Turning 90° each way, this piece carries a toy car's steering horn and tells a potentiometer where it stands, without play between them. Zero is the underside of its teeth: a 12-tooth glass-filled nylon pinion (module 0.5, 25°, shift +0.05) drives it 2.67:1 from 11 mm away at 0.3 to 6.5 mm, with a 14.5 mm wheel above that pinion up to 9.7 mm; a fixed 5.4 mm spigot, with a 6 mm shoulder at -1.9 mm, supports it at 2 mm; the potentiometer's 3 mm shaft has flats 2 mm apart from 3.5 to 7.4 mm; and a 6 mm roof bore guides it from 10 to 13 mm. The horn has a 25-tooth, 5.9 mm spline above 13 mm and a 2.6 mm self-tapping screw, fixed ribs below the roof wait 97° each side of centre from 5.5 mm out and 6.5 mm up, and loads reach 0.675 N m, 45 N sideways and 100 N downward; 200,000 a year.

Wheel, shaft, spline and stop lug are one acetal moulding, because any joint between them would have to carry 0.675 N m. Acetal runs well on the nylon-based bearings and pinion.

The 32-tooth wheel is 6 mm thick, which gives 5.7 mm of contact for the 84 N tooth force. It is cored from below so that the section stays even.

The hub's 5.5 mm bore runs on the spigot and the 5.9 mm journal in the roof, each with 0.1 mm of play. The spigot's top takes the downward push.

Inside, small ribs are crushed 0.05 mm by each flat of the potentiometer's brass shaft, so there is no lost motion. Along the flats there is 0.1 mm of slide each way, which keeps the tooth load off the sensor near centre, where the flats lie along it.

The lug points away from the driving gear, whose wheel sweeps the same height. The splined end, with its 2.1 mm screw hole, is the weakest in twist: about 22 MPa of shear at the full torque.

The model, in CadQuery:

```python
"""Output gear."""

from math import acos, cos, pi, radians, sin, tan
import cadquery as cq

DRAFT = 0.5
TOP_DRAFT = 1
ROOF = 36
LEAD_IN, EDGE_BREAK = 0.3, 0.2
ROOT_R = 0.5
STEP_DRAFT = 3
PLATEAU_H = 1.4
BOSS_H = 0.2
BOSS_TOP = ROOF + PLATEAU_H + BOSS_H
MODULE, WHEEL, PRESSURE_ANGLE, SHIFT = 0.5, 32, 25, 0.05
WHEEL_THINNING, PINION_ADDENDUM, WHEEL_ADDENDUM, CLEARANCE = 0.02, 1, 0.9, 0.25
END_FLOAT = 0.3
GEAR_GAP = 0.5
END_ROOM = 0.3
FIRST_Z, TRAIN_TOP = 20.7, 34.3
FIRST_FACE, SECOND_FACE, THIRD_FACE = 1.2, 2, 3.2
SECOND_Z = FIRST_Z + FIRST_FACE + GEAR_GAP
THIRD_Z = SECOND_Z + SECOND_FACE + GEAR_GAP
DRUM_TOP = TRAIN_TOP - THIRD_FACE - GEAR_GAP
OUTPUT_Z = THIRD_Z - END_FLOAT
OUTPUT_FACE = DRUM_TOP - OUTPUT_Z
WEB, OUTPUT_WEB, WEB_LEAN = 1.3, 1.6, 0.2  # rim and hub walls, web, and lean of the cored ring's sides
SPLINE_D, SPLINE_ROOT, SPLINE_TEETH, SPLINE_TOP, SPLINE_CHAMFER = 5.9, 5.4, 25, 42, 0.35
SPLINE_R, SPLINE_ROUNDING = 0.15, 0.06  # radius of crests and roots, and the height that it takes off a sharp tooth
HORN_HOLE_D, HORN_HOLE_DEPTH = 2.1, 8
JOURNAL_D = SPLINE_D
SHOULDER_D = 6.8
JOURNAL_PLAY = 0.1  # on the diameter of both bearings: the least at which two mouldings of this size run free
SPIGOT_D = 5.4
SPIGOT_TOP = 26.6
OUTPUT_HUB_Z = 23.2
LUG_W, LUG_H, LUG_TO = 3.2, 3.3, 7  # lug and stops bear a hand's 45 N on a 15 mm horn
POT_SHAFT_D = 3
POT_FLATS = 2
POT_SHAFT_TOP = 32
KEY_PLAY, KEY_SLIDE = 0.06, 0.2  # across the flats, and along them, the way that the teeth and the track rod push
KEY_Z = 28.4
KEY_RIB_PITCH = 1.6
CRUSH, CRUSH_R = 0.05, 0.3  # ribs take up the play at the potentiometer's flats, so it has no lost motion


def lean(height, angle=DRAFT):
    """How far a drafted wall leans over that height."""
    return height * tan(radians(angle))


wheel_tip = MODULE * (WHEEL / 2 + WHEEL_ADDENDUM - SHIFT)
wheel_root = MODULE * (WHEEL / 2 - PINION_ADDENDUM - CLEARANCE - SHIFT)


def polar(radius, angle):
    return radius * cos(angle), radius * sin(angle)


def involute_gear(teeth, shift, thinning, root, tip):
    """Outline of a spur gear with a tooth on +X; each root is one full round, tangent to both flanks."""
    alpha = radians(PRESSURE_ANGLE)
    base = MODULE * teeth / 2 * cos(alpha)

    def roll(radius):
        return acos(min(base / radius, 1))

    def half_tooth(radius):
        return (pi / 2 + 2 * shift * tan(alpha) - thinning) / teeth + tan(alpha) - alpha - tan(roll(radius)) + roll(radius)

    def round_bottom(radius):
        """The root radius of a round that touches the flanks at that radius."""
        half_gap = pi / teeth - half_tooth(radius)
        return radius * (cos(half_gap) - sin(half_gap) * tan(pi / 4 - (roll(radius) + half_gap) / 2))

    start = min((root + (tip - root) * n / 1000 for n in range(1000)), key=lambda radius: abs(round_bottom(radius) - root))
    radii = [start + (tip - start) * part for part in (0, 0.1, 0.3, 0.6, 1)]
    foot, pitch = half_tooth(start), 2 * pi / teeth
    gear = cq.Workplane("XY").moveTo(*polar(start, -foot))
    for middle in (n * pitch for n in range(teeth)):
        gear = (
            gear.spline([polar(r, middle - half_tooth(r)) for r in radii[1:]], includeCurrent=True)
            .threePointArc(polar(tip, middle), polar(tip, middle + half_tooth(tip)))
            .spline([polar(r, middle + half_tooth(r)) for r in reversed(radii[:-1])], includeCurrent=True)
            .threePointArc(polar(root, middle + pitch / 2), polar(start, middle + pitch - foot))
        )
    return gear.close()


def pot_key(across=0, along=0):
    """Section of the potentiometer's flatted shaft, with play across and along its flats."""
    return cq.Sketch().circle((POT_SHAFT_D + along) / 2).rect(POT_FLATS + across, 2 * POT_SHAFT_D, mode="i")


shoulder, neck, top = TRAIN_TOP - OUTPUT_Z, BOSS_TOP - OUTPUT_Z, SPLINE_TOP - OUTPUT_Z
bearing, mouth, floor, key = (SPIGOT_D + JOURNAL_PLAY) / 2, OUTPUT_HUB_Z - OUTPUT_Z, SPIGOT_TOP - OUTPUT_Z, KEY_Z - OUTPUT_Z

# Splined end, chamfered to lead the horn on
sharp = (SPLINE_D / 2 + SPLINE_ROUNDING, SPLINE_ROOT / 2 - SPLINE_ROUNDING)
points = [polar(sharp[n % 2], n * pi / SPLINE_TEETH) for n in range(2 * SPLINE_TEETH)]
serration = cq.Sketch().polygon([*points, points[0]]).vertices().fillet(SPLINE_R)
gear = cq.Workplane("XY", origin=(0, 0, neck)).placeSketch(serration).extrude(top - neck)
start = SPLINE_D / 2 - SPLINE_CHAMFER
gear = gear.cut(
    cq.Workplane("XZ")
    .polyline([(start, top), (start + 1, top - 1), (start + 1, top)])
    .close()
    .revolve(360, (0, 0, 0), (0, 1, 0))
)

# Journal, thrust shoulder, wheel and stop lug
gear = gear.union(cq.Workplane("XY", origin=(0, 0, shoulder)).circle(JOURNAL_D / 2).extrude(neck - shoulder))
gear = gear.union(
    cq.Workplane(
        obj=cq.Solid.makeCone(
            SHOULDER_D / 2 + lean(shoulder - OUTPUT_FACE), SHOULDER_D / 2, shoulder - OUTPUT_FACE, cq.Vector(0, 0, OUTPUT_FACE)
        )
    )
)
gear = gear.union(involute_gear(WHEEL, -SHIFT, WHEEL_THINNING, wheel_root, wheel_tip).extrude(OUTPUT_FACE))
gear = gear.union(
    cq.Workplane("XY", origin=(0, 0, OUTPUT_FACE))
    .center(LUG_TO / 2, 0)
    .rect(LUG_TO, LUG_W)
    .extrude(LUG_H, taper=TOP_DRAFT)
)

# From below: the cored ring, the hub whose bore runs on the post, and the keyed socket with its ribs
hub, rim, web = bearing + WEB, wheel_root - WEB, OUTPUT_FACE - OUTPUT_WEB
recess = (
    cq.Sketch()
    .polygon([(hub, 0), (rim, 0), (rim - 2 * WEB_LEAN, web), (hub + 2 * WEB_LEAN, web), (hub, 0)])
    .vertices(">Y")
    .fillet(ROOT_R)
)
gear = gear.cut(cq.Workplane("XZ").placeSketch(recess).revolve(360, (0, 0, 0), (0, 1, 0)))
gear = gear.union(cq.Workplane(obj=cq.Solid.makeCone(hub - WEB_LEAN / 2, hub, -mouth, cq.Vector(0, 0, mouth))))
gear = (
    gear.faces("<Z")
    .workplane(origin=(0, 0, 0))
    .cskHole(2 * bearing, 2 * (bearing + LEAD_IN), 90, floor - mouth)
)
way = POT_SHAFT_D / 2 + LEAD_IN
gear = gear.cut(
    cq.Workplane(obj=cq.Solid.makeCone(way + lean(key - floor, STEP_DRAFT), way, key - floor, cq.Vector(0, 0, floor)))
)
socket = (
    pot_key(KEY_PLAY, KEY_SLIDE)
    .rarray(POT_FLATS + 2 * (CRUSH_R - CRUSH), KEY_RIB_PITCH, 2, 2)
    .circle(CRUSH_R, mode="s")
)
gear = gear.cut(
    cq.Workplane("XY", origin=(0, 0, key)).placeSketch(socket).extrude(POT_SHAFT_TOP + END_ROOM - OUTPUT_Z - key)
)
gear = gear.cut(
    cq.Workplane("XY", origin=(0, 0, key))
    .placeSketch(pot_key(2 * LEAD_IN, 2 * LEAD_IN))
    .extrude(4 * LEAD_IN, taper=20)
)

gear = (
    gear.faces(">Z")
    .workplane(origin=(0, 0, 0))
    .cskHole(HORN_HOLE_D, HORN_HOLE_D + 2 * EDGE_BREAK, 90, HORN_HOLE_DEPTH)
)

result = gear
```
